Two flat plugs under a toy quadcopter's circuit board could shake loose in a crash, and the pouch cell below them may swell by a tenth of its 6 mm as it ages; one piece between them should deal with both. The cell's top is 20 × 25 mm, and the plugs' faces are 2.25 mm above it. From the cell's front end, one plug lies at 7.95 to 11.55 mm and is 4.2 mm wide, the other at 18.5 to 22.1 mm and is 6.6 mm wide, both on the centre line, with leads leaving at their outer ends. Yearly need: 100,000.

The piece must push lightly now and still give later, which calls for soft foam. At 3.0 mm thick it is squeezed by 25 % in the 2.25 mm gap. If the cell swells by 0.6 mm, the squeeze rises to 45 %, and the pouch is still not pressed on anything hard.

One pad of 8 × 14 mm covers both plugs. It is wider than the broader one by 0.7 mm a side, and its length spans almost from one plug's outer end to the other's, so it stays clear of the leads.

Adhesive on one face fixes it to the cell before the cell goes in. The other face is bare, so the plugs can be pulled out when the cell is lifted away. A steel-rule die cuts the outline with 1 mm corner radii.

The part in FreeCAD (millimetres):

```python
"""Board pad. Stuck on the cell, it keeps the two plugs home and gives as the pouch swells. Fitted, it is squeezed by 25 %; drawn at its free thickness.
The origin is the middle of the glued face, on the cell's centre line and 15 mm from its front end; y runs to the cell's rear, z up to the plugs"""

import FreeCAD as App
import Part
from FreeCAD import Vector

PAD_CORNER = 1.0
BOARD_PAD_SIZE = (8.0, 14.0, 3.0)


def pad(width, length, thickness):
    sheet = Part.makeBox(width, length, thickness, Vector(-width / 2, -length / 2, 0))
    corners = [e for e in sheet.Edges if abs(e.CenterOfMass.z - thickness / 2) < 1e-6]
    return sheet.makeFillet(PAD_CORNER, corners)


result = pad(*BOARD_PAD_SIZE)
Part.show(result)
```
